Shop air moves this piston up to 148 mm along a honed 100 mm barrel, where it pushes a 16 mm plunger into trapped oil. Behind the plunger's shoulder, which is the datum, a 12 mm stem runs plain for 9.5 mm and then as M10 thread to 33 mm, for a nut on a 20 mm washer; at rest, a polyurethane buffer ring, 40 mm inside, 56.6 mm outside and 4 mm thick, must be carried so that its free face lies 15 mm behind the shoulder. Neither barrel nor stem may let air past at up to 10 bar, over a million tool changes, and 3,000 pistons are needed a year.

At 10 bar the air pushes with 1 MPa × 7,854 mm² = 7.9 kN, which the piston passes to the plunger's shoulder. It is turned from 6061-T6 bar and left bare, with rim, grooves and bore cut in one chucking so that they run true to each other.

- **Rim:** 99.5 mm, which leaves 0.25 mm a side to the barrel. A wear ring in the front groove keeps the aluminium off the wall.
- **Air seal:** a 4 mm O-ring in a groove with a 93 mm floor, squeezed to 3.5 mm.
- **Stem seal:** a small groove 5 to 7 mm behind the shoulder, where the stem is still plain, stops air leaking along it.
- **Buffer:** the piston is 14 mm thick and the ring sits 3 mm deep, so it stands 1 mm proud and makes up the 15 mm. A 55 mm mouth over a 56 mm groove holds it without glue. Under the nut's washer 11 mm of metal remains.

The model, in build123d:

```python
"""Piston."""

from build123d import *

EDGE = 0.5
O_WIDE = 3.15
BAND = 2  # thickness of the wear ring
AIR_BORE = 100
BUMPER_D = 56
BUMPER_SUNK = 3
BARB_D, BUMPER_GROOVE_W = 55, 2  # a lip at the mouth of the seat keeps the buffer ring in
PISTON_D, PISTON_T, PISTON_BAND, PISTON_BAND_W = 99.5, 14, 1.5, 4.15
PISTON_SEAL = 7.2
PISTON_SEAL_D = 93
PISTON_SEAL_W = 5
STEM_D = 12
STEM_GROOVE, STEM_GROOVE_D, STEM_GROOVE_W = 5, 14.3, 2
Z = Vector(0, 0, 1)


def boss(d, z0, z1, mode=Mode.ADD):
    with Locations((0, 0, (z0 + z1) / 2)):
        Cylinder(d / 2, abs(z1 - z0), mode=mode)


def bore(d, z0, z1):
    boss(d, z0, z1, Mode.SUBTRACT)


def turned(*points, mode=Mode.ADD):
    """A half section of (diameter, z), revolved."""
    with BuildSketch(Plane.XZ) as half:
        Polygon(*[(d / 2, z) for d, z in points], align=None)
    revolve(half.sketch, Axis.Z, mode=mode)


def groove(d0, d1, z, wide=O_WIDE):
    turned((d0, z), (d1, z), (d1, z + wide), (d0, z + wide), mode=Mode.SUBTRACT)


def rims(*circles):
    """The round edges about the axis at these (diameter, z)."""
    return [e for e in edges().filter_by(GeomType.CIRCLE) for d, z in circles
            if abs(e.radius - d / 2) < 0.001 and (e.arc_center - Z * z).length < 0.001]


with BuildPart() as piston:
    boss(PISTON_D, 0, PISTON_T)
    bore(STEM_D, 0, PISTON_T)
    bore(BARB_D, PISTON_T - BUMPER_SUNK, PISTON_T)
    groove(BARB_D, BUMPER_D, PISTON_T - BUMPER_SUNK, BUMPER_GROOVE_W)
    chamfer(rims((PISTON_D, 0), (PISTON_D, PISTON_T), (STEM_D, 0)), EDGE)
    groove(AIR_BORE - 2 * BAND, AIR_BORE, PISTON_BAND, PISTON_BAND_W)
    groove(PISTON_SEAL_D, AIR_BORE, PISTON_SEAL, PISTON_SEAL_W)
    bore(STEM_GROOVE_D, STEM_GROOVE, STEM_GROOVE + STEM_GROOVE_W)

result = piston.part
```
